Each jaw of a ring gripper is worked by a small air cylinder lying beside a 50 mm square tube, and needs a bracket to hold it. The cylinder's axis runs parallel to the tube, 55 mm off its face. Its front is 65 mm square, with a 40 mm centring collar and four M8 threads on a 46.5 mm square. The 13 mm screw heads sit on the far side of the bracket.

From the cylinder's front face, three M6 screws come through the tube at 26, 86 and 146 mm back. They also hold a guide rail on the other side, and have to find their threads in the bracket. The cylinder works with up to 1.4 kN. Six per gripper make 180 a year.

The cylinder's force acts about 51 mm from the middle of the bracket's long leg, so it bends the corner with 1,374 × 51 = 70 Nm. At 69 mm width, 8 mm of S355 sees about 95 MPa. A 5 mm sheet would see about 240 MPa and let the cylinder nod at every stroke.

One laser-cut strip, bent once, makes the whole bracket. A welded angle would put its seam exactly where the bending is highest.

The inside radius is 15 mm. The bend then begins just over 2 mm beyond the upper screw heads, so they sit square. The nearest M6 thread is also clear of the bend, which would otherwise pull it oval.

The long leg is tapped M6 through its 8 mm, so the rail's own screws clamp rail, tube and bracket together without nuts. A 40.4 mm hole centres the collar. Threads and holes are made in a jig.

The model, in build123d:

```python
"""Jaw foot. The cylinder's front face lies at x = 906 and looks toward +x; its axis is at y = 190, z = 0, and the tube's face at y = 245."""

from math import radians, sin, tan
from types import SimpleNamespace as Sizes
from build123d import *

JAW_OPEN = 100
CLEAR = {3: 3.4, 4: 4.5, 5: 5.5, 6: 6.6, 8: 9, 10: 11, 12: 13.5, 16: 17.5, 20: 22, 24: 26}  # ISO 273 medium
G14 = (13.16, 1.337)
THICK_T = 8
FRAME_Y = 245
JAW_RAM_X, JAW_RAM_Y, JAW_RESERVE, JAW_FOOT_FROM, JAW_FOOT_R = 906, 190, 8, 740, 15
JAW_RAM = Sizes(bore=50, stroke=JAW_RESERVE + JAW_OPEN, side=65, length=306, cap=33, grid=46.5, m=8, collar=40, nose=26.8, rod=20, out=37,
                thread=(16, 1.5), stud=32, port=G14)  # ISO 15552, with a stop tube of 92; its cushioned ends are the jaw's stops
JAW_RAIL_HOLES = (760, 820, 880)


def outline(corners):
    """A face inside corners (x, y) or (x, y, radius)."""
    stops = []
    for before, corner, after in zip(corners[-1:] + corners[:-1], corners, corners[1:] + corners[:1]):
        point = Vector(*corner[:2])
        back, ahead = (Vector(*before[:2]) - point).normalized(), (Vector(*after[:2]) - point).normalized()
        half = radians(back.get_angle(ahead)) / 2
        if len(corner) > 2:
            reach = corner[2] / tan(half)
            stops.append((point + back * reach, point + (back + ahead).normalized() * corner[2] * (1 / sin(half) - 1), point + ahead * reach))
        elif half < radians(89.9):
            stops.append((point,))
    edges = []
    for stop, following in zip(stops, stops[1:] + stops[:1]):
        if len(stop) == 3:
            edges.append(Edge.make_three_point_arc(*stop))
        edges.append(Edge.make_line(stop[-1], following[0]))
    face = Face(Wire(edges))
    return face if face.normal_at().Z > 0 else -face


def band(corners, t):
    """The edge of a bent strip that lies to the left of an open run of corners."""
    points = [Vector(*c[:2]) for c in corners]
    ways = [(b - a).normalized() for a, b in zip(points, points[1:])]
    inner = []
    for corner, point, before, after in zip(corners, points, ways[:1] + ways, ways + ways[-1:]):
        mean = (before + after).normalized()
        moved = point + Vector(-mean.Y, mean.X) * t / mean.dot(before)
        inner.append((moved.X, moved.Y, *(r - t if before.cross(after).Z > 0 else r + t for r in corner[2:])))
    return outline([*corners, *inner[::-1]])


def grid(x, y=None):
    return [(i * x / 2, j * (y or x) / 2) for i in (-1, 1) for j in (-1, 1)]


X = Vector(1, 0, 0)
Y = Vector(0, 1, 0)


def facing(way, x=0, y=0, z=0, across=None):
    """A place whose z points along way."""
    return Location(Plane((x, y, z), x_dir=across or (Y if abs(way.X) > 0.9 else X), z_dir=way))


def sink(d, depth, *places):
    """Round pockets that go in against each place's z."""
    with Locations(*places):
        Cylinder(d / 2, depth, align=(Align.CENTER, Align.CENTER, Align.MAX), mode=Mode.SUBTRACT)


JAW_SCREWS = [facing(X, JAW_RAM_X + THICK_T, JAW_RAM_Y + y, z) for y, z in grid(JAW_RAM.grid)]

back, half = JAW_RAM_X + THICK_T, JAW_RAM.side / 2
with BuildPart() as angle:
    extrude(band([(back, JAW_RAM_Y - half - 2), (back, FRAME_Y, JAW_FOOT_R + THICK_T), (JAW_FOOT_FROM, FRAME_Y)], THICK_T), half + 2, both=True)
    sink(JAW_RAM.collar + 0.4, THICK_T, facing(X, back, JAW_RAM_Y))
    sink(CLEAR[8], THICK_T, *JAW_SCREWS)
    sink(6, THICK_T, *(facing(Y, x, FRAME_Y) for x in JAW_RAIL_HOLES))

result = angle.part
```
